Housing for two stacked circuit boards in a workstation's power unit; it stands on the chassis floor. Datum: supply-side edge (x), centreline (y, left positive), floor (z), in mm.
- Main board 87 x 117 x 1.6, top at z 12, raised from below. M3 screws at x 29.5 and 110.5, y ±38. Edge notches 11 wide, 2.6 deep, at x 13.5 and 79.5.
- Upper board 87 x 37 x 1.6, underside z 51.9, slid in from x 0. M3 screws from above at x 29.5, y ±38. Solder tails on top reach y ±39.8.
- Under each board: a socket 86 wide, 9.4 high, x -2 to 8.
- Support the bay's partition: underside z 39, x 0 to 12.
- Chassis M3 screws: roof (z 80) at x 5.5, y -25; right side (y -45) at x 49.5, z 55.
- Rear panel's M3 flat screws, undercut head 5 x 1: sides at x 113, z 28 and right z 68; roof at x 103.5, y 39.
- 60 N along x on each board.
- 20,000 a year.

Everything hangs on two side walls and a roof, so I bend one inverted U from 1 mm galvanised steel and make each support a tab of the same sheet. With 18 bends and 20,000 a year, a progressive die pays.

Four feet turn inward to y 41.2 and clear the main board's notches by 0.3. Four tabs hang to z 12 for its screws. Each wall also has four lanced tabs: a ledge with its top at z 39, a rest and a screw tab at z 51.9, and a guide 0.4 above the upper board. The guide stops at y 40.7, so the solder tails pass it by 0.9 as the board slides in.

Threads are drawn collars, 1.1 deep. With the sheet that gives the board screws 2.1 mm, four turns of M3, and saves press-in nuts. Two 7 mm roof holes let the upper board's screws and driver through. The rear panel's screws sit flush in countersinks.

CAD program (FreeCAD, mm):

```python
"""Cover."""

import FreeCAD as App
import Part
from FreeCAD import Vector
from math import pi, sqrt

SHEET, BEND = 1, 1.2
OUTER = BEND + SHEET
LENGTH, WIDTH, HEIGHT, SKIRT = 118, 90, 80, 6.5
SIDE, INSIDE, FLAT = WIDTH / 2, WIDTH / 2 - SHEET, WIDTH / 2 - OUTER
M3 = 3
COLLAR_D = 4
COLLAR_H = 1.1
CSK_D = 5
CSK_HOLE = 3.6
FOOT_X, FOOT_W, FOOT_TIP = (13.5, 79.5), 10, 41.2
TAB_W, TAB_END, GAP, RELIEF = 8, 3.5, 1.5, 0.5
TAB_X, SCREW_Y = (29.5, 110.5), 38
GUIDE_X, LEDGE_Z, LEDGE_TIP = 7.5, 38, 38.5  # guides hold the upper board down; ledges take the partition between the host's two bays
GUIDE_TIP = 40.7  # short enough to pass the socket's soldered tails
REST_X, REST_W, REST_TIP = 18.5, 5, 41.2  # rests carry the upper board close behind its socket
ACCESS_D = 7  # roof holes that pass a screw with its washer
BAY_TOP, BAY_SIDE = (5.5, -25), (49.5, 55)  # M3 collars
PANEL_SCREW_X = 113
TOP_SCREW = (103.5, 39)
SIDE_SCREWS = [(-1, 28), (-1, 68), (1, 28)]  # side and height
COVER_SCREWS = [(Vector(*TOP_SCREW, HEIGHT), Vector(0, 0, -1))] + [
    (Vector(PANEL_SCREW_X, s * SIDE, z), Vector(0, -s, 0)) for s, z in SIDE_SCREWS
]  # head and direction
PANEL_TOP = HEIGHT - SHEET
BOARD = 1.6
MAIN_Z, BAY_PITCH = 10.4, 41.5
UPPER_Z, MAIN_TOP = MAIN_Z + BAY_PITCH, MAIN_Z + BOARD
GUIDE_Z = UPPER_Z + BOARD + 0.4
SCREW_TIP = SCREW_Y - TAB_W / 2
LANCES = [
    (GUIDE_X, LEDGE_Z, LEDGE_TIP, TAB_W),
    (GUIDE_X, GUIDE_Z, GUIDE_TIP, TAB_W),
    (REST_X, UPPER_Z - SHEET, REST_TIP, REST_W),
    (TAB_X[0], UPPER_Z - SHEET, SCREW_TIP, TAB_W),
]


def edges_along(shape, axis):
    """The straight edges of a shape that run along an axis."""
    return [
        e for e in shape.Edges
        if isinstance(e.Curve, Part.Line) and abs(e.Curve.Direction.dot(axis)) > 0.999
    ]


def bend(x, root, radius, rise):
    """A quarter arc from the flat to the wall, centred at height root; rise is 1 for a flat above it, -1 for one below."""
    k = radius * sqrt(0.5)
    return Part.Arc(
        Vector(x, FLAT, root + rise * radius),
        Vector(x, FLAT + k, root + rise * k),
        Vector(x, FLAT + radius, root),
    ).toShape()


def tab(x, z, tip, width=TAB_W, hanging=True, screw=False):
    """A tab bent in from the left wall, its underside at z; it hangs from the wall above, or stands on the wall below."""
    root = z + OUTER if hanging else z - BEND
    outer, inner = (z, z + SHEET) if hanging else (z + SHEET, z)
    rise = -1 if hanging else 1
    start = x - width / 2
    profile = Part.Wire([
        bend(start, root, OUTER, rise),
        Part.makePolygon([Vector(start, SIDE, root), Vector(start, INSIDE, root)]),
        bend(start, root, BEND, rise),
        Part.makePolygon([
            Vector(start, FLAT, inner),
            Vector(start, tip, inner),
            Vector(start, tip, outer),
            Vector(start, FLAT, outer),
        ]),
    ])
    part = Part.Face(profile).extrude(Vector(width, 0, 0))
    part = part.makeFillet(TAB_END if screw else 0.5, edges_along(part, Vector(0, 0, 1)))
    if screw:
        part = collar(part, Vector(x, SCREW_Y, inner), Vector(0, 0, 1 if hanging else -1))
    return part


def collar(body, position, direction):
    """A drawn and tapped M3 collar on the sheet's inner face."""
    reach = COLLAR_H + SHEET
    boss = Part.makeCylinder(COLLAR_D / 2, COLLAR_H, position, direction)
    bore = Part.makeCylinder(M3 / 2, 2 * reach, position - direction * reach, direction)
    return body.fuse(boss).cut(bore)


def unrolled(tip):
    """The flat length of a tab, with its bend."""
    return pi / 2 * (BEND + 0.43 * SHEET) + FLAT - tip


def window(x, bottom, top, width, root):
    """A window in the left wall around a tab, less the tab's root at the height of one of its edges."""
    stub = Part.makeBox(width, SHEET, 2 * RELIEF, Vector(x - width / 2, INSIDE, root - RELIEF))
    opening = Part.makeBox(
        width + 2 * GAP, SHEET, top - bottom, Vector(x - width / 2 - GAP, INSIDE, bottom)
    )
    return opening.makeFillet(0.5, edges_along(opening, Vector(0, 1, 0))).cut(stub)


profile = Part.Wire([
    bend(0, HEIGHT - OUTER, OUTER, 1),
    Part.makePolygon([
        Vector(0, SIDE, HEIGHT - OUTER),
        Vector(0, SIDE, OUTER),
        Vector(0, INSIDE, OUTER),
        Vector(0, INSIDE, HEIGHT - OUTER),
    ]),
    bend(0, HEIGHT - OUTER, BEND, 1),
    Part.makePolygon([
        Vector(0, FLAT, PANEL_TOP),
        Vector(0, 0, PANEL_TOP),
        Vector(0, 0, HEIGHT),
        Vector(0, FLAT, HEIGHT),
    ]),
])
cover = Part.Face(profile).extrude(Vector(LENGTH, 0, 0))

skirt = Part.makeBox(LENGTH, SHEET, SKIRT, Vector(0, INSIDE, 0))
for x in FOOT_X:
    skirt = skirt.cut(Part.makeBox(FOOT_W, SHEET, SKIRT, Vector(x - FOOT_W / 2, INSIDE, 0)))
cover = cover.cut(skirt)
for x, z, tip, width in LANCES:  # windows that the lanced tabs leave
    bottom = z - BEND - RELIEF
    cover = cover.cut(window(x, bottom, bottom + RELIEF + unrolled(tip) + GAP, width, bottom))
for x in TAB_X:
    top = MAIN_TOP + OUTER + RELIEF
    cover = cover.cut(window(x, top - MAIN_TOP, top, TAB_W, top))

for x in FOOT_X:
    cover = cover.fuse(tab(x, 0, FOOT_TIP, FOOT_W))
for x in TAB_X:
    cover = cover.fuse(tab(x, MAIN_TOP, SCREW_TIP, screw=True))
for x, z, tip, width in LANCES:
    cover = cover.fuse(tab(x, z, tip, width, hanging=False, screw=tip == SCREW_TIP))

access = Part.makeCylinder(ACCESS_D / 2, SHEET, Vector(TAB_X[0], SCREW_Y, PANEL_TOP))
cover = cover.cut(access)
cover = cover.fuse(cover.mirror(Vector(0, 0, 0), Vector(0, 1, 0))).removeSplitter()

cover = collar(cover, Vector(*BAY_TOP, PANEL_TOP), Vector(0, 0, -1))
cover = collar(cover, Vector(BAY_SIDE[0], -INSIDE, BAY_SIDE[1]), Vector(0, 1, 0))
mouths = [Vector(*BAY_TOP, HEIGHT), Vector(BAY_SIDE[0], -SIDE, BAY_SIDE[1])]
cover = cover.makeFillet(
    SHEET / 2,
    [e for e in cover.Edges if any(e.CenterOfMass.distanceToPoint(m) < 0.01 for m in mouths)],
)

for position, direction in COVER_SCREWS:
    hole = Part.makeCylinder(CSK_HOLE / 2, SHEET, position, direction)
    sink = Part.makeCone(CSK_D / 2, 0, CSK_D / 2, position, direction)
    cover = cover.cut(hole.fuse(sink))

result = cover.removeSplitter()
Part.show(result)
```
